This is the intake at the bottom of a dispenser's filling tube. The tube is often set so long that it stands on the bottle's floor, and liquid must still get in.

- It fits on the square lower end of an FEP tube, 8.5 mm outside and 6.9 mm inside, and stays on without tools or extra pieces.
- An inner tube slides inside this one. It ends in a ring from 5.5 to 6.5 mm in diameter. When the two are pushed together by hand, the part must stop that ring above the intake.
- The narrowest passage further up is 2.5 mm in diameter. The intake must offer at least twice that area with the part flat on the floor.
- It should keep drawing until less than 4 mm of liquid is left.
- It passes through a 31 mm bottle mouth.
- It stands in water, ethanol or bleach solution at 15 to 40 °C, and is autoclaved at 121 °C.
- We need 20,000 a year.

Two V-shaped notches, opposite each other, keep the mouth open on a flat floor. Each is 4.4 mm wide at the bottom and 3.3 mm high, about 8 mm². Together they give 16 mm², against 4.9 mm² in the 2.5 mm passage. They stay low because air gets in once the liquid falls below their tops.

The tube presses into an 8.3 mm socket, 0.2 mm under its own diameter and 4 mm deep, with a flared mouth to start it. The part is FEP like the tube, so heat doesn't loosen the fit by unequal growth, and it bears the reagents and the autoclave. The wall round the socket is 1.0 to 1.2 mm thick, and 0.85 mm at the flared mouth.

The press fit alone doesn't keep the part on. With FEP at about 450 MPa it presses with some 1.2 MPa on 86 mm² of tube, so at a friction of 0.2 it grips with about 20 N when new, and the autoclave relaxes much of that. A hand pushing the tubes together can put 30 N on the ledge, which drives the part straight off. So the tube is also fused to the part all round the flared mouth, at least 0.5 mm deep, on a mandrel that keeps the tube's bore at 6.9 mm. That joins 13 mm² of FEP, which 30 N shears at some 2.3 MPa, a third of the 7 MPa or so at which FEP yields in shear. This takes no extra piece. It does take a heating tool and the mandrel, once, at the factory; the user needs neither. The model below is the part as moulded, before fusing.

The socket's floor, 4.5 mm up, has a 5.2 mm opening. The tube stands on its outer part. Inside the tube 0.85 mm of ledge remains all round, and the inner tube's ring lands there, above the notches.

It is injection-moulded: the cavity forms the outside and notches, the core the socket. Below the ledge the opening widens to 6.4 mm.

The part in build123d (millimetres):

```python
"""Tube foot. Its notches keep the mouth open on the bottle's floor; its seat stops the inner section."""

from build123d import *

PRESS = 0.2  # holds the tube until it is fused in, all round the flared mouth
INNER_D = 6
OUTER_D = 8.5
TUBE_FOOT_D, TUBE_FOOT_H, TUBE_FOOT_SEAT, TUBE_FOOT_BORE = 10.5, 8.5, 4.5, 5.2


def profile(points, plane=Plane.XZ):
    """A closed outline; a third number rounds that corner."""
    with BuildSketch() as outline:
        Polygon(*[p[:2] for p in points], align=None)
        for x, y, radius in (p for p in points if len(p) == 3):
            fillet(outline.vertices().sort_by_distance((x, y, 0))[0], radius)
    return plane * outline.face()


r, socket_r = TUBE_FOOT_D / 2, (OUTER_D - PRESS) / 2
with BuildPart() as foot:
    revolve(profile([(INNER_D / 2 + 0.2, 0), (r - 0.3, 0, 0.6), (r + 0.1, TUBE_FOOT_H), (socket_r + 0.35, TUBE_FOOT_H), (socket_r, TUBE_FOOT_H - 0.7), (socket_r, TUBE_FOOT_SEAT),
                     (TUBE_FOOT_BORE / 2, TUBE_FOOT_SEAT)]), Axis.Z)
    extrude(profile([(-2.2, 0), (2.2, 0), (0, TUBE_FOOT_SEAT - 0.6, 0.6)]), amount=r + 1, both=True, mode=Mode.SUBTRACT)

result = foot.part
```
